When our gate valve is fully open, a cone on the stem must seal against something below the packing, so that the packing can be renewed. That something is your part; 300 a year.

Measure down from the stuffing box floor. The box above is 52 in bore, and its lowest packing ring rests on your part at floor level. Below the floor is a web of the bonnet 14 mm thick, in which a hole of up to 50 mm may be made. Under the web is a flat recess 76 in diameter, open downward.

The stem is 36 in diameter. Its cone widens downward at 45° to 46 mm, and must land where it is 44 mm across, 20 mm below the floor. The stem can push up with 56 kN. Water and steam up to 425 °C reach every surface. It must come out for replacement from below.

The stem pushes upward, so the bush goes in from below and a rim takes the load; the thread only holds it in place. The rim is 60 across and 6 thick. Against the web, round an M48 × 1.5 thread, it has about 940 mm² left beside its flats, so 56 kN gives 60 MPa.

The seat is a 45° cone from 44 down to 36.5 mm. Its projected area is 474 mm², or 118 MPa under full thrust. That and the steam call for stainless 420, turned from bar.

The bore of 36.5 clears the stem by 0.25 mm a side, which leaves the packing little gap to creep into. The total height of 20 brings the top level with the box floor. Two flats 55 apart on the rim take a slotted socket, made for the job and at most 75 mm outside; an open-ended spanner is too wide for the 76 mm recess. A 3 mm relief groove behind the rim lets the thread run out, so the rim seats fully.

CAD program (build123d, mm):

```python
"""Backseat bush. z rises from the rim's lower face, 20 mm below the stuffing box floor."""

from build123d import *

FLANGE_D = 445
BODY_TOP = 309
SEAT_D = 322
STROKE = 312
SLOT_DEPTH = 39
CONE_D = 46
CONE_Z = 44
GASKET_T = 3
BOX_FLOOR = 187
BUSH_THREAD, BUSH_D, BUSH_FLATS, BUSH_RIM, STEM_BORE = 48, 60, 55, 6, 36.5
AXIS_Z = FLANGE_D / 2
BONNET_Z = AXIS_Z + BODY_TOP + GASKET_T
SLOT_Z = SEAT_D / 2 - SLOT_DEPTH
BUSH_Z = AXIS_Z + SLOT_Z + CONE_Z + STROKE + 1 - BONNET_Z
UP = (Align.CENTER, Align.CENTER, Align.MIN)


def turned(outside, inside=None):
    """A solid about z. Both profiles rise, as (diameter, height) or (diameter, height, corner radius)."""
    outline = outside + (inside or [(0, outside[0][1]), (0, outside[-1][1])])[::-1]
    with BuildPart() as solid:
        with BuildSketch(Plane.XZ) as section:
            Polygon(*[(p[0] / 2, p[1]) for p in outline], align=None)
            for d, z, r in (p for p in outline if len(p) == 3):
                fillet(section.vertices().sort_by_distance((d / 2, z))[0], r)
        revolve(axis=Axis.Z)
    return solid.part


def plain(d, start, end):
    return [(d, start), (d, end)]


def ring(d, hole, h):
    return turned(plain(d, 0, h), plain(hole, 0, h))


def groove(face_d, root_d, z, width):
    return Pos(0, 0, z - width / 2) * ring(max(face_d, root_d), min(face_d, root_d), width)


def flats(width, z, h):
    with Locations((0, 0, z)), GridLocations(1, width + 60, 1, 2):
        Box(120, 60, h, align=UP, mode=Mode.SUBTRACT)


BUSH_H = BOX_FLOOR - BUSH_Z
BACKSEAT = ([(BUSH_D - 1, 0), *plain(BUSH_D, 0.5, BUSH_RIM), *plain(BUSH_THREAD, BUSH_RIM, BUSH_H - 1), (BUSH_THREAD - 2, BUSH_H)],
            [(CONE_D - 2, 0), *plain(STEM_BORE, (CONE_D - 2 - STEM_BORE) / 2, BUSH_H)])
BACKSEAT_RELIEF = (BUSH_THREAD, BUSH_THREAD - 2.4, BUSH_RIM + 1.5, 3)

with BuildPart() as bush:
    add(turned(*BACKSEAT))
    add(groove(*BACKSEAT_RELIEF), mode=Mode.SUBTRACT)
    flats(BUSH_FLATS, 0, BUSH_RIM)

result = bush.part
```
